The sloping back plate of a seabed vehicle's lifting tower is 12 mm thick and split down its middle by a 160 mm slot for a lifting link, so each half needs a stiffener on its outer face against knocks from slack links, about 2 kN. From the slot's centre line and the plate's upper fold, the stiffener's axis starts 90 mm out and 110 mm down the slope and runs outward and down, at 48° to the fold in the plane of the plate; the tower's side plate, 315 mm out, must not be touched. The slot must stay open over its full width for the link; the vehicles take four a year, half of them mirrored in place, and work in sea water to 100 m.

Stiffness matters here, not strength. A 100 mm strip of the 12 mm plate has a second moment of 14,400 mm⁴. A 100 x 100 x 6 mm square section has 3.1 million, over 200 times as much, so a short piece of S355 section welded flat on the plate does the job. At 2 kN in mid-length its own stress is about 2 MPa.

The piece is 270 mm long on its axis and 326 mm over its longest side. Its outer end is sawn square. The furthest corner then lies 90 + 270 x cos 48° + 50 x sin 48° = 308 mm from the centre line, 7 mm clear of the side plate, which is tight for painting.

The upper end is sawn at 48°, which makes its face parallel to the slot. That face lies 90 mm from the centre line, 10 mm back from the slot's edge, so the whole slot stays open for the link. Both ends are left open, and the sea fills the section instead of pressing on it. One saw setting serves left and right.

CAD program (CadQuery, mm):

```python
"""Chevron bar. The origin is where its axis starts, 90 mm out from the slot's centre line and 110 mm down from the fold; z runs along the axis to the outer end, and y across it, toward the slot."""

import math
import cadquery as cq

RIB = (100, 100, 6)
CHEVRON = 48
CHEVRON_L = 270

width, height, wall = RIB
length = CHEVRON_L
start = CHEVRON

reach = max(RIB)
rise = reach * math.tan(math.radians(start))

bore = (
    cq.Workplane("XY", origin=(0, 0, -reach))
    .rect(width - 2 * wall, height - 2 * wall)
    .extrude(length + reach)
    .edges("|Z")
    .fillet(wall)
)
mitre = (
    cq.Workplane("YZ")
    .polyline([(-reach, -rise), (reach, -rise), (reach, rise)])
    .close()
    .extrude(reach, both=True)
)
bar = (
    cq.Workplane("XY", origin=(0, 0, -reach))
    .rect(width, height)
    .extrude(length + reach)
    .edges("|Z")
    .fillet(2 * wall)
    .cut(bore)
    .cut(mitre)
)

result = bar
```
